The surgeon's touch panel stands in a slot in the cart's deck and lifts out to be held. You have its case, 30 a year.

Datum: middle of the face's lower edge at deck level. The face leans back 8°; heights are along it.
- Slot: 208 x 27.3 mm. The case rests 9 mm below the deck on pads round two Ø8 pins, 19 mm tall, 182 mm apart and 13.1 mm behind the face. Midway between them a switch below senses a 6 x 3 mm magnet.
- Display: 164 x 100 x 8 mm, visible area 154 x 90, centre at height 56.5. It goes in from behind onto a gasket 2 mm thick when squeezed.
- Back plate: four 2.9 mm tapping screws at X ±90, heights 32 and 105, 26 mm behind the face. The plate is as wide as the case, and its lower edge is at height 5.5.
- Cable socket: M10 with a nut, in the right side at height 54, 14 mm behind the face.

Gloved hands, saline, disinfectant.

A tilted shell with upright pin holes, a window and screw bosses would need a complicated mould. At 30 a year I print it in PA12 and paint it.

The face is 200 x 121 mm and the case 26 mm deep, so it drops into the slot with 0.5 mm at front and back. Walls are 3 mm, and the display has 1.2 mm of room round it. The four corners stay solid, for the pins and the back's screws.

The back plate alone doesn't quite shut the case. The opening starts at height 5.3 and the plate at 5.5, which leaves a slit of 0.2 x 166 mm through which saline and disinfectant would reach the display, and the screws alone don't seal the rest of the joint. A 3 mm rim behind the plate's lower edge, as at the top, would reach up to 8.5 and block the display, which starts at 6.5. So I set the back in a bead of neutral-cure silicone sealant, which gives off no acid to corrode the electronics. It runs all round the opening, inside the four screws so that their holes let nothing in, and is smoothed into the slit as well. Whoever opens the case cuts the bead and lays a new one.

One pin has a round hole of Ø8.2. The other has a slot 1.5 mm longer, which takes up error in the pins' distance. Both are 20 mm deep for 19 mm pins, so the case rests on the pads and not on the pin tips. Printed PA12 can be 0.3 mm out, more than the 0.2 mm of play on the pins, so both are masked from the paint and opened to 8.2 mm where they come out tight. A 1.5 mm chamfer round the foot leads it into the slot. The magnet has a pocket 3.2 mm deep in the underside.

CAD program (CadQuery, mm):

```python
"""Touch panel case."""

import math
import cadquery as cq

DECK_WALL = 4
CARRIER_THICK = 10
PANEL_TILT = 8
PANEL_SIZE = (200, 121)
PANEL_DEPTH = 26
PANEL_CORNER = 14
SCREEN, SCREEN_AT, PANEL_PLUG_AT = (154, 90), 56.5, 54
DOCK_PINS, DOCK_PIN, DOCK_PLAY, DOCK_MAGNET = 182, (8, 19), 0.2, (6, 3)
DOCK_FLOOR = 4
DOCK_PAD = (12, 1)
DISPLAY = (164, 100, 8)
DISPLAY_ROOM = 1.2
PANEL_WALL = 3

TILT = math.radians(PANEL_TILT)
PANEL_FACE = cq.Plane(origin=(0, 0, 0), xDir=(1, 0, 0), normal=(0, -math.cos(TILT), math.sin(TILT)))
DOCK_SEAT = DOCK_FLOOR + DOCK_PAD[1]
SLOT_DEPTH, PANEL_FOOT = DECK_WALL + CARRIER_THICK - DOCK_SEAT, PANEL_DEPTH / math.cos(TILT)


def block(x0, x1, y0, y1, depth):
    """A block that runs back from the panel's face."""
    return (
        cq.Workplane(PANEL_FACE)
        .moveTo((x0 + x1) / 2, (y0 + y1) / 2)
        .rect(x1 - x0, y1 - y0)
        .extrude(-depth)
    )


def panel_face(inset, bottom, offset=0):
    half, top, radius = PANEL_SIZE[0] / 2 - inset, PANEL_SIZE[1] - inset, PANEL_CORNER - inset
    return (
        cq.Workplane(PANEL_FACE)
        .workplane(offset=offset)
        .moveTo(-half, bottom)
        .lineTo(half, bottom)
        .lineTo(half, top - radius)
        .tangentArcPoint((-radius, radius))
        .lineTo(-half + radius, top)
        .tangentArcPoint((-radius, -radius))
        .close()
    )


floor, half = SCREEN_AT - DISPLAY[1] / 2 - DISPLAY_ROOM, PANEL_SIZE[0] / 2  # the floor lies 0.2 below the back plate's edge; the back's sealant fills the slit

above = cq.Workplane("XY").box(2 * PANEL_SIZE[0], 2 * PANEL_SIZE[1], 2 * PANEL_SIZE[1], centered=(True, True, False))
part = panel_face(0, -20).extrude(-PANEL_DEPTH).faces("<Y").edges().fillet(2.9).intersect(above)
foot = cq.Solid.extrudeLinear(part.faces("<Z").val(), cq.Vector(0, 0, -SLOT_DEPTH))
part = part.union(cq.Workplane(obj=foot)).faces("<Z").edges().chamfer(1.5)

cavity = panel_face(PANEL_WALL, floor, -PANEL_WALL).extrude(-PANEL_DEPTH)
for x0, x1 in ((-half, -DISPLAY[0] / 2 - DISPLAY_ROOM), (DISPLAY[0] / 2 + DISPLAY_ROOM, half)):
    for y0, y1 in ((0, 38), (PANEL_SIZE[1] - 22, PANEL_SIZE[1])):
        cavity = cavity.cut(block(x0, x1, y0, y1, 2 * PANEL_DEPTH))
cavity = cavity.cut(block(-20, 20, floor + DISPLAY[1] + 2 * DISPLAY_ROOM, PANEL_SIZE[1], PANEL_WALL + DISPLAY[2]))

window = block(-SCREEN[0] / 2, SCREEN[0] / 2, SCREEN_AT - SCREEN[1] / 2, SCREEN_AT + SCREEN[1] / 2, PANEL_WALL + 1)
back_screws = (
    cq.Workplane(PANEL_FACE)
    .workplane(offset=-PANEL_DEPTH)
    .pushPoints([(side * (half - 10), y) for side in (-1, 1) for y in (32, PANEL_SIZE[1] - 16)])
    .circle(2.4 / 2)
    .extrude(12)
)
plug_at = PANEL_FACE.toWorldCoords((half, PANEL_PLUG_AT, -PANEL_DEPTH / 2 - 1))
plug = cq.Workplane("YZ", origin=plug_at.toTuple()).circle(10.2 / 2).extrude(-PANEL_WALL)
part = part.cut(cavity).cut(window).cut(back_screws).cut(plug)

# A hole and a slot for the dock's two pins, and a pocket for the magnet that the dock's switch senses
dock = cq.Workplane("XY", origin=(0, PANEL_FOOT / 2, -SLOT_DEPTH))
pin = DOCK_PIN[0] + DOCK_PLAY
pin_hole = dock.moveTo(-DOCK_PINS / 2, 0).circle(pin / 2).extrude(DOCK_PIN[1] + 1)
pin_slot = dock.moveTo(DOCK_PINS / 2, 0).slot2D(1.5 + pin, pin).extrude(DOCK_PIN[1] + 1)
magnet = dock.circle((DOCK_MAGNET[0] + 0.3) / 2).extrude(DOCK_MAGNET[1] + 0.2)

result = part.cut(pin_hole).cut(pin_slot).cut(magnet)
```
